This is the starboard side of the frame of a 36 kg underwater vehicle for lakes and sea, on which it stands and by which two people lift it, or a hoist on two ropes, one round a handle on each side, that meet 0.4 m higher; 20 are needed a year. With y ahead from amidships and z up from the ground, its inner face meets a 12 mm deck (underside z 222, M6 screws at y ±94 and ±282, z 228), a stern bar (M6 at y -297, z 253) and two 15 mm cross panels at y -170 and 180 (up to z 62, M6 at z 16 and 36); deck and panels reach 3 mm past that face. Outside sits a lamp arm's mount, with its pivot and a 24 mm washer at y 246, z 205 and M6 screws at y 230 and 262, z 145 and 181; M8 ballast bolts pass at (-250, 56) and (300, 120), a 90 mm water jet at (-10, 154) and a lamp cable at (145, 142), and a camera dome to be guarded ends at y 335, z 108.

The plate must carry, guard and let water through, and should add no weight in water. Polyethylene at 0.95 kg/L floats, so 15 mm of it costs no lift, and it doesn't corrode. It is routed from sheet.

Grooves 3 mm deep take the deck and the cross panels. Their edges carry the deck's load up and down and the panels' load fore and aft; the panels' weight hangs on their screws. Each groove is 0.6 mm wider than its panel.

Two slots of 118 by 24 mm near the top are the handles. The bar over each is 12 by 15 mm; a quarter of the weight, 88 N, bends it with about 4 MPa. On the hoist's ropes one bar a side takes half the weight, 177 N, and the slant adds about 90 N inward; together they bend it with up to about 12 MPa, half the plastic's yield of some 25 MPa, which leaves a factor of two for jerks. All outer edges are rounded to 3 mm for hands and ropes.

The middle window, 136 by 96 mm, clears the jet, and the fore one passes the lamp's cable. The bow edge runs to y 338, 3 mm ahead of the dome. A 26 mm hole round the arm's pivot keeps its washer off the plastic, which would creep under the clamp.

The part in CadQuery (millimetres):

```python
"""Starboard plate: x points to the bow and y up; its outer face is on top, at z = 0."""

import cadquery as cq

SIDES = (-1, 1)  # aft, fore
CLEAR = {2: 2.4, 2.5: 2.9, 3: 3.4, 4: 4.5, 5: 5.5, 6: 6.6, 8: 9}  # ISO 273, medium
PLATE_T = 15
PLATE_TOP = 312  # height over the skids
PLATE_STERN, PLATE_BROW, PLATE_BOW = -306, 294, 338
BOW_TOP, BOW_FOOT, SKID_END = 228, 70, 290  # where the bow edge turns
PLATE_EDGE_R, PLATE_CORNER_R, BROW_R = 3, 40, 18
HAND_Y, HAND_Z, HAND_L, HAND_H, HAND_R = (165, -193), 288, 118, 24, 9
WINDOWS = ((-225, -94, 104, 204), (-68, 68, 104, 200), (100, 218, 104, 200))  # from y, to y, from z, to z
WINDOW_R = 22
DADO, DADO_PLAY, DADO_R = 3, 0.6, 4  # grooves that house deck and saddles
DECK_Z, DECK_T = 222, 12
DECK_TOP = DECK_Z + DECK_T
DECK_STERN = -303
DECK_SCREW_Y = (-282, -94, 94, 282)
STERN_SCREW_Z = 253
STERN_BAR_Y = DECK_STERN + DECK_T / 2
SADDLE_Y = (-170, 180)
SADDLE_SCREW_Z = (16, 36)
PLATE_WEIGHT_AT = ((-250, 56), (300, 120))  # y, z of the stern and the bow station in each side plate
BATTERY_Z = 62
ARM_Y, ARM_Z = 246, 205  # the lift pivot on the side plate
MOUNT_WELL = 26
MOUNT_SCREWS = [(side * 16, z) for z in (-24, -60) for side in SIDES]


def rounded(y0, y1, z0, z1, radius, depth):
    """A cutter with round corners that reaches depth into the plate from its inner face."""
    return (
        cq.Workplane("XY", origin=((y0 + y1) / 2, (z0 + z1) / 2, -PLATE_T))
        .rect(y1 - y0, z1 - z0)
        .extrude(depth)
        .edges("|Z")
        .fillet(radius)
    )


PLATE_DADOS = [  # from y, to y, from z, to z
    (PLATE_STERN - 2 * DADO_R, PLATE_BOW + 2 * DADO_R, DECK_Z - DADO_PLAY / 2, DECK_TOP + DADO_PLAY / 2),
    *[(y - (PLATE_T + DADO_PLAY) / 2, y + (PLATE_T + DADO_PLAY) / 2, -2 * DADO_R, BATTERY_Z + DADO_R) for y in SADDLE_Y],
]
PLATE_SCREWS = [*[(y, DECK_Z + DECK_T / 2) for y in DECK_SCREW_Y], (STERN_BAR_Y, STERN_SCREW_Z), *[(y, z) for y in SADDLE_Y for z in SADDLE_SCREW_Z]]
PLATE_MOUNT_SCREWS = [(ARM_Y + y, ARM_Z + z) for y, z in MOUNT_SCREWS]


plate = (
    cq.Workplane("XY")
    .polyline([(PLATE_STERN, 0), (SKID_END, 0), (PLATE_BOW, BOW_FOOT),
               (PLATE_BOW, BOW_TOP), (PLATE_BROW, PLATE_TOP), (PLATE_STERN, PLATE_TOP)])
    .close()
    .extrude(-PLATE_T)
)
plate = plate.edges("|Z").filter(lambda e: abs(e.Center().x - PLATE_BROW) > 1).fillet(PLATE_CORNER_R)
plate = plate.edges(cq.selectors.NearestToPointSelector((PLATE_BROW, PLATE_TOP, -PLATE_T / 2))).fillet(BROW_R)

for y in HAND_Y:
    plate = plate.cut(rounded(y - HAND_L / 2, y + HAND_L / 2, HAND_Z - HAND_H / 2, HAND_Z + HAND_H / 2, HAND_R, PLATE_T))
for window in WINDOWS:
    plate = plate.cut(rounded(*window, WINDOW_R, PLATE_T))

plate = plate.faces("|Z").edges().fillet(PLATE_EDGE_R)

for dado in PLATE_DADOS:
    plate = plate.cut(rounded(*dado, DADO_R, DADO))

result = (
    plate.copyWorkplane(cq.Workplane("XY"))
    .pushPoints([(ARM_Y, ARM_Z)])
    .hole(MOUNT_WELL)
    .pushPoints(PLATE_SCREWS + PLATE_MOUNT_SCREWS)
    .hole(CLEAR[6])
    .pushPoints(PLATE_WEIGHT_AT)
    .hole(CLEAR[8])
)
```
